- The lifting skin of a robot insect's right wing, beating ±90 degrees at 30 Hz.
- Datum: where the stroke axis crosses the spar's axis; x outboard along the spar, z toward the leading side.
- Spar: 0.8 tube, free from x 7.1 to 72.5. The skin must turn on it by 60 degrees each way.
- Three stiffening strips, 0.8 wide, are stuck to its front. They end at (19.9, -26.3), (55.5, -19.6) and (72.2, -15.4).
- A separate strip ties the root edge to the shaft from z -9.4 to -28.5.
- Near full stroke the skin passes screw heads, whose rims reach 7.5 from the stroke axis.
- Mean lift 0.107 N; at most 60 mg, since its inertia costs stroke.
- Indoors. 20 a year.

Screw heads that reach 7.5 mm put the root edge at x 7.7. From there the trailing edge runs straight between corners just beyond the three strips' ends, because film that bulged past them would flutter unsupported. The root chord is 28.5 mm, to meet the tie strip.

Polyester film of 0.02 mm is tough, takes a warm-formed bend and weighs little: about 1,800 mm² of it, sleeve included, comes to 50 mg.

The leading edge is the film itself, formed warm over a wire into a sleeve with 0.05 mm of play round the spar, so the skin can turn freely. It comes back at 25 degrees and laps 1.5 mm onto the panel. That avoids a separate hinge and any glue along the spar; a bond at the inboard end alone stops the skin from being flung outward. The lap itself must be glued to the panel along its whole length, in the 0.01 mm gap that the model leaves, and kept off the spar: loose, it would open under the lift and let the skin off. That glue adds about 1 mg.

The outline is laser cut, which needs no tool for twenty pieces.

The model, in OpenSCAD:

```openscad
// Right membrane.

$fn = 144;

SPAN = 180;
SHAFT_X = 17.5;  // stroke axes from the centre line
WING_R = SPAN / 2 - SHAFT_X;
SPAR_D = 0.8;
FILM_T = 0.02;
SLEEVE_PLAY = 0.05;
// how the sleeve comes back onto the panel
SLEEVE_SLOPE = 25;
SLEEVE_LAP = 1.5;
SLEEVE_BEND_R = 1;
WING_ROOT_X = 7.7;
ROOT_CHORD = 28.5;
TRAILING_EDGE = [[20, -26.6], [55.5, -20], [WING_R, -15.8]];
PANEL_Y = SPAR_D / 2 + SLEEVE_PLAY + FILM_T / 2;  // the film's middle plane, before the spar
eps = 0.1;

// the sloping run from the spar back to the panel, and the centre of the bend that ends it
back = (PANEL_Y * cos(SLEEVE_SLOPE) + PANEL_Y - 1.5 * FILM_T
        - SLEEVE_BEND_R * (1 - cos(SLEEVE_SLOPE))) / sin(SLEEVE_SLOPE);
bend = [(PANEL_Y + SLEEVE_BEND_R) * sin(SLEEVE_SLOPE) + back * cos(SLEEVE_SLOPE),
        SLEEVE_BEND_R - PANEL_Y + 1.5 * FILM_T];

function arc(c, r, from, to) =
    let (n = ceil(abs(to - from) * $fn / 360))
    [for (i = [0:n]) let (a = from + (to - from) * i / n) c + r * [cos(a), sin(a)]];

// One face of the film, lift outside its middle line: along the panel, round the spar and back.
function film_face(lift) = concat(
    [[ROOT_CHORD + eps, -PANEL_Y - lift]],
    arc([0, 0], PANEL_Y + lift, -90, -270 - SLEEVE_SLOPE),
    arc(bend, SLEEVE_BEND_R - lift, -90 - SLEEVE_SLOPE, -90),
    [bend + [SLEEVE_LAP, lift - SLEEVE_BEND_R]]
);

// The section of the film, with x running aft from the spar.
module folded() {
    outer = film_face(FILM_T / 2);
    inner = film_face(-FILM_T / 2);
    polygon(concat(outer, [for (i = [len(inner) - 1:-1:0]) inner[i]]));
}

// The wing's outline, open past the spar's sleeve at the front.
PANEL = concat(
    [[WING_ROOT_X, SPAR_D], [WING_ROOT_X, -ROOT_CHORD]],
    TRAILING_EDGE,
    [[WING_R, SPAR_D]]
);

intersection() {
    translate([WING_ROOT_X - eps, 0, 0])
        rotate([0, 90, 0])
            linear_extrude(height = WING_R - WING_ROOT_X + 2 * eps)
                folded();
    rotate([90, 0, 0])
        linear_extrude(height = 4 * PANEL_Y, center = true)
            polygon(PANEL);
}
```
